Behind a robot scrubber, the squeegee must lie flat on uneven floors. This block joins its arm to the swinging yoke ahead: it rocks about a lengthwise axis, and the arm hinges on it about a crosswise one. Both axes cross at the datum.

- Yoke: a flat face 12.5 mm ahead. A shoulder screw, 16 mm across and 25 mm long, stands in it on the lengthwise axis. Flanged polymer bushes for it are 18 mm outside, with flanges 24 mm across and 1.5 mm thick.
- A 6 mm dowel stands in the yoke, 15 mm to the right and 12 mm up. It must stop the rocking at 2 degrees each way.
- Arm: two M8 shoulder screws on the crosswise axis, threads 8 mm long, shoulders seated 28 mm out on each side.
- The arm's plate passes 27 mm below.
- Pull: up to 625 N rearwards. Wet.
- 600 a year.

Two crossing axes in one small piece call for a solid block, milled from 6061 and anodised against the wet.

The arm's screws set its width at 56 mm. Its height of 40 mm leaves 11 mm above and below the bush bore, and its corners stay clear of the arm's plate as that swings. The thickness follows from the shoulder screw: 25 mm less two 1.5 mm flanges and 0.2 mm of play is 21.8 mm.

The dowel sits 19.2 mm from the axis. Two degrees there is 0.67 mm, so a 7.3 mm hole round the 6 mm dowel makes the stop, with no extra part.

The side threads are 10 mm deep in 13 mm holes, which leaves 6 mm to the bore. They are drilled in a jig, so that both lie on one axis. A 625 N pull presses the bush's flange on the block with about 3 MPa.

CAD program (CadQuery, mm):

```python
"""Roll block. The origin is the datum; x points to the right, y up and z to the rear."""

import math
import cadquery as cq

YOKE_Z = (68, 108)
YOKE_W = 56
ROLL, ROLL_PIN, ROLL_BORE, ROLL_STOP = 2, (16, 25), 18, (15, 12)  # the block rocks so far each way on a shoulder screw, until a dowel meets the side of its hole

PIVOT_HOLE = (13, 10)
BLOCK_T = ROLL_PIN[1] - 3.2
DOWEL = (6, 20)
STOP_HOLE = round(DOWEL[0] + 2 * math.hypot(*ROLL_STOP) * math.radians(ROLL), 1)

rocker = (
    cq.Workplane("XY")
    .box(YOKE_W, YOKE_Z[1] - YOKE_Z[0], BLOCK_T)
    .edges("|Z")
    .fillet(4)
    .faces(">Z")
    .workplane(origin=(0, 0, 0))
    .hole(ROLL_BORE)
    .pushPoints([ROLL_STOP])
    .hole(STOP_HOLE)
)
for side in ("<X", ">X"):
    rocker = (
        rocker.faces(side)
        .workplane(origin=(0, 0, 0))
        .cboreHole(6.8, 8, PIVOT_HOLE[1], depth=PIVOT_HOLE[0])
    )

result = rocker
```
